We need the fixed nose that carries a grinding spindle's front bearings into an 85 mm bore, in coolant. The datum is the front face of the flange that holds it; sizes in mm.

- Flange: bore 72 H6, 46 deep behind the datum.
- Bearings and spacer: 55 across, a stack from 125 to 176 ahead, clamped endways from the front.
- End cap: seats at 182 ahead with a 6 long spigot; four M4 screws on a 66 circle, at 45° to the horizontal.
- Shaft: 42 across, turning inside.
- Purge air: arrives through the top of the flange's bore, 9.5 behind the datum. It must reach a 3 mm hole in the cap, 32 from the axis and level with it.

The wheel pushes 200 N sideways at 219 ahead and 100 N rearward. Of the 10 µm allowed at the wheel, keep this piece under 3. Make 200 a year.

Bending decides the section. At 76.2 mm outside and 50 mm inside, I is 1.35 × 10⁶ mm⁴, and 200 N at 219 mm gives FL³/3EI = 2.5 µm. That leaves 4.4 mm round the tube in the work and 4 mm round the shaft.

It is turned from 42CrMo4 and ground. The rear seat, 72.04 mm, is shrunk into the flange up to a shoulder. The nose is bored 55.00 to 55.008 mm for the bearings and ends in a shoulder that takes the thrust.

Air arrives at the top but leaves at the side, so a groove 4 mm wide and deep runs round the seat. From it a 3 mm passage runs 191.5 mm to the front face. At 64 diameters deep it has to be gun-drilled. It lies 32 mm from the axis. Along the nose that leaves 3 mm of steel to the bearing bore and 4.6 mm to the outside. Grinding reliefs clear both inner corners.

The model, in OpenSCAD:

```openscad
// Tube, built about Z: z = 0 is the flange's front face, +Z runs rearward and +Y is up.

$fn = 180;

EPS = 0.01; // overlap of cutters with the faces they open
INCH = 25.4;
EDGE = 0.5; // broken edges
POINT = tan(20) / 2; // length of a 140 degree drill point, in diameters
SHRINK = 0.04;
SNUG = 0.008;
NIP = 0.02; // by which the front cap clamps its outer rings; its spigot is ground to suit them
M4 = [4, 0.7, 3.3];
OD = 55;
WIDTH = 13;
SPACER_L = 25;
RELIEF_W = 2; // grinding reliefs
RELIEF_DEPTH = 0.3;
TUBE_D = 3 * INCH;
TUBE_L = 182;
TUBE_BORE = 50;
SEAT_D = 72;
SEAT_L = 36;
AIR_Y = 9.5;
AIR_D = 3;
AIR_R = 32;
AIR_GROOVE_W = 4;
AIR_GROOVE_DEPTH = 4;
CAP_SPIGOT = 6;
CAP_CIRCLE = 66;
CAP_SCREWS = 4;
CAP_ANGLE = 45;
CAP_TAP = 10;
FRONT_Y = -TUBE_L + CAP_SPIGOT;
SHOULDER_Y = FRONT_Y + 2 * WIDTH + SPACER_L;

function reversed(points) = [for (i = [len(points) - 1 : -1 : 0]) points[i]];

// Chamfer of an outside diameter that begins (way 1) or ends (way -1) at z.
function corner(d, z, way, size = EDGE) =
    let (points = [[d - 2 * size, z], [d, z + way * size]])
    way > 0 ? points : reversed(points);

// Chamfer of a bore that begins (way 1) or ends (way -1) at z.
function mouth(d, z, way, size = EDGE, length = EDGE) =
    let (points = [[d + 2 * size, z], [d, z + way * length]])
    way > 0 ? points : reversed(points);

// Section of a groove in the diameter d; in a bore the depth is negative.
module groove(d, z, width = RELIEF_W, depth = RELIEF_DEPTH) {
    open = d / 2 + sign(depth) * EPS;
    floor_r = d / 2 - depth;
    translate([min(open, floor_r), z])
        square([abs(open - floor_r), width]);
}

// A hole along +Z, which ends in the drill's point.
module drilled(d, depth) {
    rotate_extrude()
        polygon([[0, -EPS], [d / 2, -EPS], [d / 2, depth], [0, depth + POINT * d]]);
}

function core_depth(thread, depth) = round(depth + 3 * thread[1] + 0.5);

module tapped(thread, depth) {
    translate([0, 0, -EPS])
        cylinder(d = thread[0], h = depth + EPS);
    drilled(thread[2], core_depth(thread, depth));
}

// Outlines as [diameter, z]
TUBE_OUTSIDE = concat(
    corner(TUBE_D, -TUBE_L, 1),
    corner(TUBE_D, 0, -1),
    [[SEAT_D + SHRINK, 0], [SEAT_D + SHRINK, SEAT_L - 2], [SEAT_D - 1, SEAT_L]]
);
TUBE_FRONT_BORE = concat(
    mouth(OD + SNUG, -TUBE_L, 1, length = 1),
    [[OD + SNUG, SHOULDER_Y - NIP], [TUBE_BORE, SHOULDER_Y - NIP]]
);
TUBE_REAR_BORE = mouth(TUBE_BORE, SEAT_L, -1);
AIR_L = TUBE_L + AIR_Y;

module tube_section() {
    difference() {
        polygon([
            for (p = concat(TUBE_OUTSIDE, reversed(concat(TUBE_FRONT_BORE, TUBE_REAR_BORE))))
                [p[0] / 2, p[1]]
        ]);
        groove(SEAT_D + SHRINK, 0);
        groove(OD + SNUG, SHOULDER_Y - NIP - RELIEF_W, depth = -RELIEF_DEPTH);
        groove(SEAT_D + SHRINK, AIR_Y - AIR_GROOVE_W / 2, AIR_GROOVE_W, AIR_GROOVE_DEPTH);
    }
}

module tube() {
    difference() {
        rotate_extrude()
            tube_section();
        for (i = [0 : CAP_SCREWS - 1])
            rotate([0, 0, CAP_ANGLE + i * 360 / CAP_SCREWS])
                translate([CAP_CIRCLE / 2, 0, -TUBE_L])
                    tapped(M4, CAP_TAP);
        // purge passage from the air groove along the wall
        translate([AIR_R, 0, -TUBE_L])
            drilled(AIR_D, AIR_L);
    }
}

tube();
```
